Design the hanger for a spring cable reel under the deck of a rail cart. From the reel's axis, the deck's underside is 220 mm up. The reel's fixed flange is 140 across, with four M12 threads on a 110 circle at 45 degrees, and its face is 130 mm from the drum's middle. Reel and cable weigh about 41 kg. The only deck above is a strip 50 mm wide, 110 to 160 mm from the drum's middle on the flange's side, between two openings, 410 and 200 mm long; the screws are reached through the shorter one. Two earth wires come out through the reel's hollow spindle, and each must be bonded to the frame under its own M8 screw, with a lug 14 mm wide. There is light vibration and dust. One per cart makes 20 a year.

The 50 mm strip suggests a plate on edge. It hangs straight from the deck, 380 mm wide at its weld and narrowing to an 85 mm radius around the reel's flange, which is 70 in radius.

The reel overhangs by about 138 mm, so 400 N makes 55 N m at the weld. On 380 x 15 mm that is 4 MPa. The 15 mm is there for the earth screws: M8 x 16 under a lug and washers reaches about 13.6 mm, all of it in thread, with no loose nuts in an earth path.

Four 13.5 mm holes pass the M12 screws, and a 30 mm hole in the middle lets the earth wires through. The two M8 threads sit 110 mm above the axis and 30 apart, so the 14 mm lugs lie side by side.

S235 plate is cut to outline, then drilled and tapped for the earths.

The part in CadQuery (millimetres):

```python
"""Reel bracket."""

import math
import cadquery as cq

SIDES = (-1, 1)
CLEAR = {3: 3.2, 4: 4.5, 5: 5.5, 6: 6.6, 8: 9, 10: 11, 12: 13.5, 16: 17.5, 20: 24}


def ring(pcd, count, start=0):
    return [(pcd / 2 * math.cos(a), pcd / 2 * math.sin(a)) for a in (math.radians(start + k * 360 / count) for k in range(count))]


RAIL_H = 107
RAIL_PAD_T = 13
RAIL_TOP = RAIL_PAD_T + RAIL_H
DECK_Z = RAIL_TOP + 475
REEL_Z = RAIL_TOP + 255
REEL_D = 380
REEL_PCD = 110
REEL_BRACKET_T = 15
REEL_BRACKET_R = 85
BONDS, SPINDLE_HOLE = [(s * 15, 110) for s in SIDES], 30  # the frame's two earth screws; their wires come through the hollow spindle


def hanging_plate(top_w, drop, end_r):
    """A plate that hangs from the deck and ends round about the origin."""
    lean = math.atan2(top_w / 2, drop) - math.asin(end_r / math.hypot(top_w / 2, drop))
    touch = (end_r * math.cos(lean), -end_r * math.sin(lean))
    return (
        cq.Workplane("XY")
        .moveTo(*touch)
        .lineTo(top_w / 2, drop)
        .lineTo(-top_w / 2, drop)
        .lineTo(-touch[0], touch[1])
        .threePointArc((0, -end_r), touch)
        .close()
    )


bracket = (
    hanging_plate(REEL_D, DECK_Z - REEL_Z, REEL_BRACKET_R)
    .extrude(REEL_BRACKET_T)
    .faces(">Z")
    .workplane(origin=(0, 0, 0))
    .pushPoints(ring(REEL_PCD, 4, 45))
    .hole(CLEAR[12])
    .pushPoints([(0, 0)])
    .hole(SPINDLE_HOLE)
    .pushPoints(BONDS)
    .hole(8)
)

result = bracket
```
